Two satellite antennas give a post driver its position and heading. This piece carries both.

Datum: its middle; x along it.
- Antennas at x = ±650, each with its stem 0.7 kg, on upright M12 studs that pass through and are nutted below.
- Two support arms, 40 mm square, are welded to one side at x = ±190.
- Each antenna has a 5 mm coaxial lead with its plug fitted, up to 15 mm across. The leads must be sheltered from branches, enter near the antennas and leave together near the middle, downward.
- A hammer close by strikes up to 20 times a second; the antennas must not swing with it.
- A caught branch may pull 500 N at an antenna.
- Rain must not collect. 25 a year.

The leads want shelter and the antennas want stiffness, and one hollow section gives both. I saw it from S235 tube, 40 × 40 × 3, 1,340 mm long, so that it ends 20 mm beyond the studs.

Each end overhangs its arm by 460 mm. With about 93,300 mm⁴ the stiffness there is 3EI/L³ = 600 N/mm. If the arms hold firmly, antenna and tube together swing at about 120 Hz, far above the hammer's 20. The 500 N branch makes 500 × 460 / 4,700 = 49 MPa.

The studs pass through 13.5 mm holes in both walls. A steel sleeve round each stud, 20 × 14 × 33.8 mm, slips in from the tube's open end and keeps the nut from crushing the walls. Three holes in the lower wall are for the leads: in by 16 mm at x = ±590, out by 22 mm at x = 100. They face down, so water drains. The exit lies between the arms.

The exit is wider because both leads use it. The first lead passes with its plug on, but the second plug must then pass beside that lead, and 15 + 5 = 20 mm won't go through 16.

The hammer's shaking would also chafe the leads on bare edges. So both edges of all three holes are rounded to 1 mm; a rotary file reaches the inner ones through the holes. A slit rubber hose, 8 mm across, is tied over each lead where it passes one. At the exit the hoses go on when both leads are through, since a plug beside a hose would need 15 + 8 = 23 mm.

The part in FreeCAD (millimetres):

```python
"""Antenna bar. It is built along Z from its left end, with Y up: the brief's x is Z - 670."""

import FreeCAD as App
import Part
from FreeCAD import Vector

BOTH = (-1, 1)
BAR = 40
ANTENNA_X = 650
CLEAR = {4: 4.5, 5: 5.5, 6: 6.6, 8: 9, 10: 11, 12: 13.5, 16: 17.5, 20: 22}
NEAR = Vector(0, -1, 0)
FAR = Vector(0, 1, 0)


def drill(part, d, depth, out, *mouths):
    """Holes in the part, from mouths on a face that looks along out."""
    return part.cut([Part.makeCylinder(d / 2, depth, Vector(*mouth), -out) for mouth in mouths])


def rounded_bar(w, h, r, length):
    """Solid bar along Z, centred on it, with rounded corners."""
    block = Part.makeBox(w, h, length, Vector(-w / 2, -h / 2, 0))
    return block.makeFillet(r, [e for e in block.Edges if e.BoundBox.ZLength > length / 2])


def box_tube(w, h, wall, length):
    """Hollow section along Z."""
    outer = rounded_bar(w, h, 2 * wall, length)
    return outer.cut(rounded_bar(w - 2 * wall, h - 2 * wall, wall, length))


bar = box_tube(BAR, BAR, 3, 2 * ANTENNA_X + BAR)
bar = drill(bar, CLEAR[12], BAR, FAR, *[(0, BAR / 2, ANTENNA_X + BAR / 2 + s * ANTENNA_X) for s in BOTH])
bar = drill(bar, 16, 3, NEAR, *[(0, -BAR / 2, ANTENNA_X + BAR / 2 + s * (ANTENNA_X - 60)) for s in BOTH])  # an antenna lead enters by each
bar = drill(bar, 22, 3, NEAR, (0, -BAR / 2, ANTENNA_X + BAR / 2 + 100))  # both leave here, the second plug beside the first lead
# Rounded, so that the leads don't chafe; only the leads' holes have a radius over 7
bar = bar.makeFillet(1, [e for e in bar.Edges if isinstance(e.Curve, Part.Circle) and e.Curve.Radius > 7])

result = bar
Part.show(result)
```
